- Job: the flexible body of a 40 mm vacuum suction cup on a robot gripper. It seals on the work and follows it.
- Datum: centre of the top face, which is pressed on a flat 28 mm adapter face with a 6 mm air bore and three M3 holes on an 18 mm circle. An adapter may also have a pilot round the bore, 1.5 mm long, which enters an 11 mm recess in the top face and lands on the disc as a metal stop.
- Inside the head lies a steel disc, 28 mm across and 1.9 mm thick, with its underside 3.5 mm below the datum. It has an 8 mm bore, three 3.4 mm holes on the screw circle and three 3 mm holes midway between them.
- Screw heads, 5.5 mm across and 3 mm high, bear on the disc's underside from the suction side. They clamp through rubber, so they are tightened to only 0.2 N m, with medium thread locker. Their holes must not leak to the outside.
- Pull: up to 75 N at 0.6 bar of vacuum.
- Motion: at least 7 mm of closing, and 5 degrees of tilt either way.
- Room, relaxed: 24 mm high, 50 mm across.
- Oily work, 5 to 80 °C.
- 10,000 a year.

Oil and repeated folding point to nitrile, here of 50 Shore A, compression moulded round the disc so that head, bellows and lip are one piece.

One fold, 43.2 mm across, fits the height: the cup is 20.8 mm tall with its bead. The lower cone is 1.5 mm thick and bends easily. The upper cone thickens from 1.8 mm at the fold to 3.7 mm at the root, where the folded stack comes to rest. The room under the root, 12.4 mm, less two walls and a 0.8 mm spacer pad, leaves 8.5 mm of stroke. Six such pads keep the lower cone off the lip.

The lip thins to about 0.8 mm at its rim so that it flattens on the work. On top, a bead 26.5 mm across and 0.3 mm high encloses the port and all three screws. The 6.5 mm counterbores are 4 mm deep, so the screw heads end 1 mm inside the ceiling.

The model, in FreeCAD:

```python
"""Cup 40.

The origin is on the centre line at the disc's underside, 3.5 mm below the datum; +Z points to the adapter.
"""

import math
import FreeCAD as App
import Part
from FreeCAD import Vector

# The face that is screwed to the gripper's adapter
PORT_D = 6
RECESS_D = 11
LINING = 1  # rubber between the port and the plate's bore
HOLES = 3
HOLE_D = 4  # in the rubber
CLEARANCE_D = 3.4  # in the plate, to ISO 273 medium
CIRCLE_D = 18
COUNTERBORE_D = 6.5
SEAT = 3.5  # top face to the screw heads' seat

HEIGHT = 20.5
HEAD_D = 30
HEAD_EDGE_R = 0.8
HEAD_DRAFT = 3  # degrees
SHOULDER_Z = 16.5
SHOULDER_R = 1.5
FOLD_D = 43.2
FOLD_Z = 9.8
FOLD_R = 1.2
WAIST_Z = 5.5
LIP_D = 41.4
SEAL_D = 40  # where the tapering lip first meets the work
LIP_EDGE = 0.4  # height of the lip's rim
SEAM_W, SEAM_H = 0.4, 0.15
BEAD_D = 26.5
BEAD_W = 0.8
BEAD_H = 0.3
HEAD_T = 7.5  # top face to the ceiling
FREE_DEPTH = HEIGHT - HEAD_T  # lip to ceiling
ROOT_WALL = 3.7  # of the upper cone, at the shoulder
FOLD_WALL = 1.8  # of the upper cone, at the fold
WAIST_BORE = 28.4
WALL = 1.5  # of the lower cone
BEND_R = 0.5  # at the fold and the waist
WAIST_WALL, WAIST_LAND, CEILING_R = 1.2, 0.6, 3  # in walls: across the waist, its bore's height, the ceiling's blend
PADS = 6
PAD_W = 2.5
PAD_H = 0.8
PAD_SPAN = (0.1, 0.8)  # shares of the lower cone's slope, from the fold inward
PLATE_D = 28
PLATE_T = 1.9  # stock gauge
KEYS = 3
KEY_D = 3
KEY_CIRCLE = 18
HOLE_ANGLE = 60  # the first screw hole, in degrees from +X
PAD_ANGLE = 180 / PADS  # the first pad, in degrees from +X
ACROSS, UP = Vector(1, 0, 0), Vector(0, 1, 0)  # in a half section
SEAT_Z = HEIGHT - SEAT  # height of the screw seat above the lip
FOLD_CENTRE = Vector(FOLD_D / 2 - SEAM_H - FOLD_R, FOLD_Z, 0)


def turned(vector, angle):
    """The vector, turned in the section's plane."""
    return App.Rotation(Vector(0, 0, 1), angle).multVec(vector)


def on_head(height):
    """The point of the head's drafted side at that height, in section."""
    return Vector(HEAD_D / 2 + (HEIGHT - height) * math.tan(math.radians(HEAD_DRAFT)), height, 0)


def on_fold(point, side):
    """Where a cone from the point runs into the fold's round nose: side is 1 from below, -1 from above."""
    reach = point - FOLD_CENTRE
    turn = side * math.degrees(math.acos(FOLD_R / reach.Length))
    return FOLD_CENTRE + turned(reach.normalize(), turn) * FOLD_R


def lower_cone():
    """The two ends of the lower cone's outer face in section: at the fold and at the waist."""
    waist = Vector(WAIST_BORE / 2 + WAIST_WALL * WALL, WAIST_Z, 0)
    return on_fold(waist, 1), waist


def upper_cone():
    """The two ends of the upper cone's outer face in section: at the shoulder and at the fold."""
    shoulder = on_head(SHOULDER_Z)
    return shoulder, on_fold(shoulder, -1)


def roof():
    """The upper cone's inner face in section: a point under the shoulder, and its direction toward the fold."""
    shoulder, above = upper_cone()
    inward = turned((above - shoulder).normalize(), -90)
    root = shoulder + inward * ROOT_WALL
    return root, (above + inward * FOLD_WALL - root).normalize()


def crossing(point, way, other, other_way):
    """Where two lines of the section meet."""
    return point + way * ((other - point).cross(other_way).z / way.cross(other_way).z)


def arc(start, middle, end):
    return Part.Arc(start, middle, end).toShape()


def fold_arc(start, end):
    """The fold's round nose between two of its points."""
    middle = FOLD_CENTRE + (start - FOLD_CENTRE + end - FOLD_CENTRE).normalize() * FOLD_R
    return arc(start, middle, end)


def path(*stops):
    """Straight edges through (point, corner radius) pairs, with the corners rounded."""
    edges, last = [], stops[0][0]
    for i in range(1, len(stops)):
        point, radius = stops[i]
        if radius:
            back = (stops[i - 1][0] - point).normalize()
            ahead = (stops[i + 1][0] - point).normalize()
            half = back.getAngle(ahead) / 2
            start = point + back * (radius / math.tan(half))
            end = point + ahead * (radius / math.tan(half))
            middle = point + (back + ahead).normalize() * (radius / math.sin(half) - radius)
            edges.append(Part.LineSegment(last, start).toShape())
            edges.append(arc(start, middle, end))
            last = end
        else:
            edges.append(Part.LineSegment(last, point).toShape())
            last = point
    return edges


def revolved(edges):
    """The solid of a half section, which is set upright with its origin in the lip's plane."""
    face = Part.Face(Part.Wire(edges))
    face.Placement = App.Placement(Vector(0, 0, -SEAT_Z), App.Rotation(Vector(1, 0, 0), 90))
    return face.revolve(Vector(0, 0, 0), Vector(0, 0, 1), 360)


def outer_section():
    """Half section of the outside: bead, head, upper cone, fold, lower cone, waist and lip."""
    top = on_head(HEIGHT)
    shoulder, above = upper_cone()
    below, waist = lower_cone()
    lip = LIP_D / 2
    bead_in, bead_out = (Vector((BEAD_D + side * BEAD_W) / 2, HEIGHT, 0) for side in (-1, 1))
    # Seam round the fold
    offset = FOLD_D / 2 - SEAM_W / 2 - FOLD_CENTRE.x
    reach = (offset**2 + FOLD_R**2 - (SEAM_W / 2) ** 2) / (2 * offset)
    rise = math.sqrt(FOLD_R**2 - reach**2)
    seam_top = FOLD_CENTRE + ACROSS * reach + UP * rise
    seam_bottom = FOLD_CENTRE + ACROSS * reach - UP * rise

    edges = path(
        (below, 0),
        (waist, BEND_R),
        (Vector(lip, LIP_EDGE, 0), 0),
        (Vector(lip, 0, 0), 0),
        (Vector(0, 0, 0), 0),
        (Vector(0, HEIGHT, 0), 0),
        (bead_in, 0),
    )
    edges.append(arc(bead_in, Vector(BEAD_D / 2, HEIGHT + BEAD_H, 0), bead_out))
    edges += path((bead_out, 0), (top, HEAD_EDGE_R), (shoulder, SHOULDER_R), (above, 0))
    edges.append(fold_arc(above, seam_top))
    edges.append(arc(seam_top, Vector(FOLD_D / 2, FOLD_Z, 0), seam_bottom))
    edges.append(fold_arc(seam_bottom, below))
    return edges


def room_section():
    """Half section of the vacuum room: sealing edge, waist, fold and ceiling."""
    below, waist = lower_cone()
    slope = (below - waist).normalize()
    inner = waist + turned(slope, 90) * WALL
    fold = crossing(inner, slope, *roof())
    over = crossing(inner, slope, ACROSS * (WAIST_BORE / 2), UP)
    under = over - UP * (WAIST_LAND * WALL)
    ceiling = crossing(UP * FREE_DEPTH, ACROSS, *roof())
    return path(
        (Vector(0, 0, 0), 0),
        (Vector(SEAL_D / 2, 0, 0), 0),
        (under, BEND_R),
        (over, BEND_R),
        (fold, BEND_R),
        (ceiling, CEILING_R * WALL),
        (Vector(0, FREE_DEPTH, 0), 0),
        (Vector(0, 0, 0), 0),
    )


def pad():
    """One spacer pad: a low round rib down the lower cone, cut off upright outside and level inside."""
    below, waist = lower_cone()
    points = [below + (waist - below) * share for share in PAD_SPAN]
    start, end = (Vector(p.x, 0, p.y - SEAT_Z) for p in points)
    radius = PAD_W**2 / (8 * PAD_H) + PAD_H / 2
    side = Vector(0, 1, 0)
    out = (end - start).cross(side).normalize()
    half = math.sqrt(radius**2 - (radius - 1.5 * PAD_H) ** 2)
    root = start - out * (PAD_H / 2)
    left, right = root - side * half, root + side * half
    crest = arc(left, start + out * PAD_H, right)
    base = Part.LineSegment(right, left).toShape()
    rib = Part.Face(Part.Wire([crest, base])).extrude(end - start)
    return rib.common(Part.makeBox(start.x, 2 * PAD_W, HEIGHT, Vector(0, -PAD_W, end.z)))


def outside():
    """The cup's outer shape as one solid, with its pads."""
    rib = pad()
    ribs = []
    for i in range(PADS):
        copy = rib.copy()
        copy.rotate(Vector(0, 0, 0), Vector(0, 0, 1), PAD_ANGLE + i * 360 / PADS)
        ribs.append(copy)
    return revolved(outer_section()).fuse(ribs).removeSplitter()


def cylinders(diameter, height, z, circle_d, count, first):
    """Equal upright cylinders, evenly spaced on a circle."""
    shapes = []
    for i in range(count):
        angle = math.radians(first + i * 360 / count)
        place = Vector(circle_d / 2 * math.cos(angle), circle_d / 2 * math.sin(angle), z)
        shapes.append(Part.makeCylinder(diameter / 2, height, place))
    return shapes


def plate():
    """The steel plate, which keeps the head flat and carries the load to the screws."""
    disc = Part.makeCylinder(PLATE_D / 2, PLATE_T)
    bore = Part.makeCylinder(PORT_D / 2 + LINING, PLATE_T)
    screws = cylinders(CLEARANCE_D, PLATE_T, 0, CIRCLE_D, HOLES, HOLE_ANGLE)
    keys = cylinders(KEY_D, PLATE_T, 0, KEY_CIRCLE, KEYS, HOLE_ANGLE + 180 / KEYS)
    return disc.cut([bore] + screws + keys)


skin, hollow, steel = outside(), revolved(room_section()), plate()
body = skin.cut(hollow)

# Port and screw holes
port = Part.makeCylinder(PORT_D / 2, 2 * HEAD_T, Vector(0, 0, -HEAD_T))
body = body.cut([port] + cylinders(HOLE_D, 2 * HEAD_T, -HEAD_T, CIRCLE_D, HOLES, HOLE_ANGLE))

# Counterbores, from the suction side up to the plate
body = body.cut(cylinders(COUNTERBORE_D, HEAD_T, -HEAD_T, CIRCLE_D, HOLES, HOLE_ANGLE))

# Recess round the port, from the top face down to the plate
body = body.cut(Part.makeCylinder(RECESS_D / 2, SEAT, Vector(0, 0, PLATE_T)))

body = body.cut(steel)

result = body.removeSplitter()
Part.show(result)
```
